Two crosspieces, one 125 mm above the other, carry a wheelchair's backrest between side plates 388 mm apart; ten a year are needed. Each plate has two 9 mm holes, 20 mm apart vertically. Taking the middle of those holes as datum, a 3 mm backrest sheet lies against a plane 10 mm ahead, with 5.5 mm holes level with the datum, at 60 and 140 mm either side of the chair's middle. Two upright ribs touch a plane 10 mm behind, centred 10 mm either side of the middle, each with screws 10 mm above and below datum. One tool clip goes on the rear of each crosspiece, level with the datum and both on the same side: at 60 mm on the upper, at 140 mm on the lower. A rider leaning on his shoulders loads a crosspiece with 1.1 kN through the ribs.

The sheet and ribs call for two flat faces 20 mm apart, which flat bar has already. I saw 40 x 20 mm 6061-T6 to length, mill the ends to 388 mm and drill the rest on a jig.

Each end takes two M8 threads, 19 mm deep. The faces have eight M5 threads: four in a 20 mm square for the ribs, and one each at 60 and 140 mm on both sides for the sheet. All run right through, so the outer ones accept a sheet screw from the front and a tool clip from behind. The short screws do not meet.

The weakest section passes two rib threads and keeps 30 mm of width, or 2,000 mm³. With the ends free, 1,100 x 388 / 4 = 107 N m gives 53 MPa. The 40 mm height leaves 7.5 mm of metal beyond each rib thread.

The model, in build123d:

```python
"""Back bar. The origin is the datum at the chair's middle; x points up, y forward and z across the chair."""

import math
from build123d import *

def toward(point, length, angle):
    """The place that lies length away from point, at an angle from +x toward +z."""
    return point[0] + length * math.cos(math.radians(angle)), point[1] + length * math.sin(math.radians(angle))


def either_side(point, pitch, angle):
    return [toward(point, way * pitch / 2, angle) for way in (-1, 1)]


PLATE = 10
PITCH = {3: 0.5, 4: 0.7, 5: 0.8, 6: 1, 8: 1.25, 10: 1.5, 12: 1.75, 16: 2}
LEFT, RIGHT = SIDES = (-1, 1)
CHASSIS_Y = 194  # inner faces of the side plates, from the chair's middle
BAR_WIDTH, BAR_THICK, BAR_PITCH = 40, 20, 20  # cross bars and their end screws
DOWEL_D, DOWEL_LENGTH = 5, 20
BACK_SCREWS_Y = (-140, -60, 60, 140)
DOWN = (Align.CENTER, Align.CENTER, Align.MAX)


def face_at(origin, normal):
    """A face square to a main axis. Its own x is the piece's x, or the piece's y on a face that looks along x."""
    return Plane(origin, x_dir=(0, 1, 0) if normal[0] else (1, 0, 0), z_dir=normal)


def holes(face, places, diameter, depth=None):
    """Plain holes into a face, through if no depth is given."""
    with Locations(face), Locations(*places):
        if depth:
            Cylinder(diameter / 2, depth, align=DOWN, mode=Mode.SUBTRACT)
        else:
            Hole(diameter / 2)


def tapped(face, places, thread, depth):
    """Blind threads, drilled three pitches deeper."""
    holes(face, places, thread, depth)
    holes(face, places, round(thread - PITCH[thread] + 0.01, 1), depth + 3 * PITCH[thread])


RIB_Y = PLATE  # middle of each rib, from the chair's middle
RIB_HOLES = [(x, side * RIB_Y) for side in SIDES for x, _ in either_side((0, 0), BAR_PITCH, 0)]
length = 2 * CHASSIS_Y
plain = ()
threaded = [(5, RIB_HOLES + [(0, y) for y in BACK_SCREWS_Y])]
width = BAR_WIDTH
thick = BAR_THICK
end = (8, BAR_PITCH, 19)
dowels = ()

with BuildPart() as bar:
    Box(width, thick, length)
    for way in (-1, 1):
        face = face_at((0, 0, way * length / 2), (0, 0, way))
        tapped(face, either_side((0, 0), end[1], 0), end[0], end[2])
        if dowels:
            holes(face, dowels, DOWEL_D, DOWEL_LENGTH - PLATE + 3)
    for diameter, places in (*plain, *threaded):
        holes(Plane.XZ.offset(thick / 2), places, diameter)

result = bar.part
```
